In a robot's elbow, wires pass through the middle of a motor shaft that spins at 3,000 rpm. We need a tube that shields them and also carries the joint's output angle to an encoder at the rear. Measure from the shoulder in the output flange where the tube ends.

- Output flange: bore 16.05 mm, from 0 to 9; the tube turns with it.
- Motor shaft: bore 17 mm, from 16.5 to 120; no contact.
- Ball bearing 15 × 21 × 4, from 120.6 to 124.6.
- Encoder ring: bore 15 mm, from 124.6 to 129, removable without heat.
- Circuit board at 132, with a 17 mm hole for the wires.
- Rubber wire clamp in the tube's bore from 0 to 4, and rubber edge bush from 129.5 to its end: both go in after the plugs and keep the wires off the tube's edges.

A plug 8.1 × 4.8 mm must pass through. The joint turns 160° each way, and the tube carries only bearing drag and the wires' twist. We build 1,000 a year.

The bore is 13 mm, which leaves a 1 mm wall inside the 15 mm bearing and passes the plug, whose diagonal is √(8.1² + 4.8²) = 9.4 mm. The body is 16 mm outside, which leaves 0.5 mm to the spinning shaft and a 1.5 mm wall.

Stainless steel 304 suits the thin sections at the rear, where the wall is 1 mm at the thread's crests and 0.65 mm at its relief. The tube is turned all over, so that bearing seat and bonded end run true to each other.

The front 9 mm is bonded into the flange. At 120.6 mm the body steps down to 14.99 mm. Bearing and encoder ring slide on there, and a lock ring on an M15 × 0.5 thread clamps both against the step. It unscrews, so the encoder comes off cold. The thread's relief lies under the encoder ring, which lets the lock ring tighten fully. The tube ends at 131.5 mm, short of the board.

CAD program (CadQuery, mm):

```python
"""Elbow cable tube. z = 0 is the next link's face; the shoulder from which the brief measures lies at z = -2."""

import math
import cadquery as cq

LEAD = 0.5  # lead-in chamfers and broken edges
SLIDE = 0.02  # the seat on which a bearing slides is half this much under its bore
TUBE_BEARING_WIDTH = 4
LOCK_T = 2
RELIEF, RELIEF_DEPTH, RELIEF_BACK = 1.1, 0.35, 0.2  # the lock ring's thread runs out under the clamped piece
WINDING_GAP = 1.5  # the front bearing's boss reaches in under the end windings, which leaves room for a long cup
CASE_FLOOR = 8.5
EDGE = 0.3  # small lead-ins
PLATE_T = 3
ENCODER_WIDTH, RING_GAP, RING_HUB = 4, 1, 0.4

# One size of joint. Its z runs from the next link's face to the cap, its x toward the side branch.
spigot = 4
gear_end = 52
stack = 22
winding = 4
tube = 15  # cable tube's bearing: bore
brake_height = 16

stack_start = gear_end + 3 + winding
stack_end = stack_start + stack
floor = stack_end + winding + WINDING_GAP
case_end = floor + CASE_FLOOR
long_post = brake_height + ENCODER_WIDTH + LOCK_T + 2 * RING_GAP
plate = case_end + long_post
output_ring = plate + PLATE_T + RING_GAP
tube_body = tube + 1
tube_bore = tube - 2
tube_start = 2 - spigot
tube_shoulder = output_ring - RING_HUB - TUBE_BEARING_WIDTH
tube_end = output_ring + ENCODER_WIDTH + LOCK_T + LEAD


def chamfered(corners):
    """Corners (r, z) of a half section; (r, z, c) is broken by c."""
    points = []
    for k, corner in enumerate(corners):
        if len(corner) == 2:
            points.append(corner)
            continue
        for other in (corners[k - 1], corners[(k + 1) % len(corners)]):
            part = corner[2] / math.dist(corner[:2], other[:2])
            points.append(tuple(a + (b - a) * part for a, b in zip(corner[:2], other)))
    return points


def half_section(corners):
    """The sketch of a half section, to revolve about Z."""
    return cq.Workplane("XZ").polyline(chamfered(corners)).close()


def tube_relief():
    """Root diameter, and where the relief behind the lock ring's thread begins and ends."""
    z = output_ring + ENCODER_WIDTH - RELIEF_BACK
    return tube - 2 * RELIEF_DEPTH, z - RELIEF, z


def tube_section():
    """The lock ring clamps the output encoder's ring and the bearing against the shoulder."""
    bore, body, journal, (root, z0, z1) = tube_bore / 2, tube_body / 2, (tube - SLIDE / 2) / 2, tube_relief()
    return [(bore, tube_start), (body, tube_start, EDGE), (body, tube_shoulder), (journal, tube_shoulder), (journal, z0), (root / 2, z0), (root / 2, z1), (journal, z1),
            (journal, tube_end, EDGE), (bore, tube_end)]


result = half_section(tube_section()).revolve(360, (0, 0, 0), (0, 1, 0))
```
